Background: a display figure sits on a small turned chair of about 1900. This is one of its two back legs; 120 are needed a year, and one pattern should serve left and right.

- Foot centre, on the base board: the datum.
- The leg's axis enters the seat's underside 152 mm higher, 21 mm nearer the chair's middle and 6 mm further forward.
- The seat has an 8 mm socket there, 9 mm deep along the leg, and the leg is glued into it.
- The foot must stand flat on the board. A 2.5 mm wood screw comes up through the board along the leg's axis and enters it by 12 mm.
- A knock on the figure can pull or push the leg with 22 N.
- It should show the beads and swellings of its period.

The two end points are √(21² + 6² + 152²) = 153.6 mm apart, and the leg leans 8.2°. I turn it from beech and saw the foot at that angle, so that it stands level. As the turning is round, the same leg fits both sides.

The tenon is 7.9 mm across and 9 mm long, with a small lead at its end. The leg tapers down to it 2 mm below the seat. A square shoulder would touch the seat on one side only, because the leg leans; here the socket's bottom sets the height.

The foot is 10 mm across, which leaves about 4 mm of wood round the 1.8 mm pilot hole. The pilot is 14 mm deep, 2 mm more than the screw needs. The leg swells to about 16.5 mm a little above two thirds of its height, with one bead just below, 17 mm across, and three more lower down.

The part in build123d (millimetres):

```python
"""Rear chair leg."""

import math
from build123d import *

BASE_H = 22
SEAT_Z = 188
SEAT_T = 14
TENON_D, TENON_L, TENON_PLAY = 8, 9, 0.1
REAR_LEG = (71, 149, BASE_H), (50, 143, SEAT_Z - SEAT_T)
FOOT_PILOT_D = 1.8
FOOT_PILOT_L = 14
LEG_TURNING = [(10, 10, 0), (28, 12, 0), (30, 10, 0), (35, 10, 1.6), (37, 10, 0), (43, 10, 2), (45, 10, 0), (49, 10, 1.2), (56, 10.5, 0),
               (99, 16, 1), (101, 14, 0), (106, 14, 1.5), (108, 16, 0), (147, 12, 1)]


def turning(rows):
    """The half section of a turned piece, from its rows of height, diameter and swell."""
    with BuildSketch(Plane.XZ) as half:
        with BuildLine():
            points = [(r[1] / 2, r[0]) for r in rows]
            Polyline(points[-1], (0, points[-1][1]), (0, points[0][1]), points[0])
            for a, b, row in zip(points, points[1:], rows[1:]):
                if len(row) > 2 and row[2]:
                    SagittaArc(a, b, -row[2])
                else:
                    Line(a, b)
        make_face()
    return half.sketch


def leg_frame(ends, hand=1):
    """A chair leg's place: origin at the foot, z along it, x the way it leans."""
    foot, top = (Vector(hand * x, y, z) for x, y, z in ends)
    way = (top - foot).normalized()
    return Plane(foot, x_dir=way.cross(Vector(0, 0, -1)).cross(way), z_dir=way)


def leg_turning(ends):
    length, tenon = math.dist(*ends), TENON_D - TENON_PLAY
    return turning([(-2, LEG_TURNING[0][1]), *LEG_TURNING, (length - 2, tenon), (length + TENON_L - 0.5, tenon), (length + TENON_L, tenon - 1)])


def leg_lean(ends):
    return math.degrees(math.acos(leg_frame(ends).z_dir.Z))


ends = REAR_LEG

with BuildPart() as leg:
    revolve(leg_turning(ends), Axis.Z)
    split(bisect_by=Plane.XY.rotated((0, -leg_lean(ends), 0)))  # the foot stands level
    Hole(FOOT_PILOT_D / 2, FOOT_PILOT_L)

result = leg.part
```
